A tracked robot's battery is lifted out from above for exchange. It needs a holder that hangs in the deck. Datum: middle of the deck opening, deck top.

- Opening 251 x 111 mm in 1.5 mm sheet; M4 nuts in the deck at (±107, ±62).
- Battery 215 x 103 x 74 mm, 2 kg, sealed, with a lifting strap that lies 4 mm high on top. Three times its weight on landing.
- A flat hatch lies on the holder and is held by the same screws. It carries 6 mm foam pads that should be pressed to 4.5 mm on the battery.
- The battery's plug and an 8.5 mm lead need room at the -x end; the lead leaves there 30 mm below the deck top.
- Above the deck, stay within 320 x 145 mm. Below it, 110 mm are free.
- Rain gets in and must get out; the battery warms up.
- One a machine, 40 a year.

A deep tub with a rim, a partition and openings in floor and end wall would need a costly mould for 40 a year. Printed in PA12 powder it is one piece, without draft.

The body is 250 x 110 mm with 2 mm walls. Inside, the battery has 1.5 mm on each side, and a partition 35 mm high holds its end. Beyond that, 26 mm stay free for plug and lead, with a 24 mm hole in the end wall.

The depth follows from the pads: 74 + 4.5 = 78.5 mm from floor to rim. The hatch then presses the battery down just as the screws come tight.

The rim is 5 mm thick, 264 x 138 mm, and hangs on the deck. Since the battery is sealed, the floor has two 80 x 70 mm windows that cool it. The margins left round them carry the 59 N of landing. Two 8 mm holes drain the lead's chamber.

The battery's own chamber needs drains too. The battery covers both windows and lies flat on their margins, so with the windows alone, rain in the 1.5 mm gap round it can only seep out and may stand up to 35 mm deep, the height of the partition. The floor therefore has an 8 mm hole in each corner of this chamber, at (-90.5, ±48.5) and (118.5, ±48.5). Each reaches 1 mm past the battery's sides into the gap and ends 0.5 mm short of the walls.

CAD program (OpenSCAD, mm):

```openscad
// Battery bay. Its z = 0 lies 150 mm below the deck top.

$fn = 96;
eps = 0.01;

SIDES = [-1, 1];

WALL = 2;
CLEAR_4 = 4.5;
DECK_Z = 150;
BOX_FLANGE = 5;
BAY_L = 250;
BAY_W = 110;
BAY_RIM = 14;
BAY_LEAD_Z = 120;
BAY_SCREWS = mirrored(BAY_L / 2 - 18, BAY_W / 2 + 7);
CELLS = [215, 103, 74];
BAY_PLAY = 1.5;  // on each side of the battery
CELLS_X = (BAY_L - CELLS[0]) / 2 - WALL - BAY_PLAY;
PAD_SQUEEZED = 4.5;
BAY_FLOOR = DECK_Z + BOX_FLANGE - PAD_SQUEEZED - CELLS[2] - WALL;

rim_z = DECK_Z + BOX_FLANGE;
floor_z = BAY_FLOOR + WALL;
wall_x = CELLS_X - CELLS[0] / 2 - BAY_PLAY - WALL / 2;

function mirrored(x, y) = [for (b = SIDES, a = SIDES) [a * x, b * y]];

module rounded_rectangle(length, width, r) {
    offset(r = r)
        square([length - 2 * r, width - 2 * r], center = true);
}

module holes(diameter, points) {
    for (p = points)
        translate(p)
            circle(d = diameter);
}

module shell() {
    difference() {
        union() {
            translate([0, 0, BAY_FLOOR])
                linear_extrude(DECK_Z - BAY_FLOOR + eps)
                    rounded_rectangle(BAY_L, BAY_W, 4);
            translate([0, 0, DECK_Z])
                linear_extrude(BOX_FLANGE)
                    difference() {
                        rounded_rectangle(BAY_L + BAY_RIM, BAY_W + 2 * BAY_RIM, 8);
                        holes(CLEAR_4, BAY_SCREWS);
                    }
        }
        translate([0, 0, floor_z])
            linear_extrude(rim_z - floor_z + eps)
                rounded_rectangle(BAY_L - 2 * WALL, BAY_W - 2 * WALL, 4 - WALL);
    }
}

module partition() {
    translate([wall_x - WALL / 2, -(BAY_W - WALL) / 2, floor_z - eps])
        cube([WALL, BAY_W - WALL, 35 + eps]);
}

module lead_hole() {
    translate([-BAY_L / 2 - eps, 0, BAY_LEAD_Z])
        rotate([0, 90, 0])
            cylinder(d = 24, h = WALL + 2 * eps);
}

module floor_openings() {
    translate([0, 0, BAY_FLOOR - eps])
        linear_extrude(WALL + 2 * eps) {
            for (s = SIDES)
                translate([CELLS_X + s * (CELLS[0] / 2 - 5) / 2, 0])
                    rounded_rectangle(80, 70, 10);  // the sealed battery covers these and cools through them
            holes(8, [for (s = SIDES) [10 - BAY_L / 2, s * 25]]);
            translate([CELLS_X, 0])
                holes(8, mirrored(CELLS[0] / 2 - 3, CELLS[1] / 2 - 3));  // these drain the gap round the battery
        }
}

module battery_bay() {
    difference() {
        union() {
            shell();
            partition();
        }
        lead_hole();
        floor_openings();
    }
}

battery_bay();
```
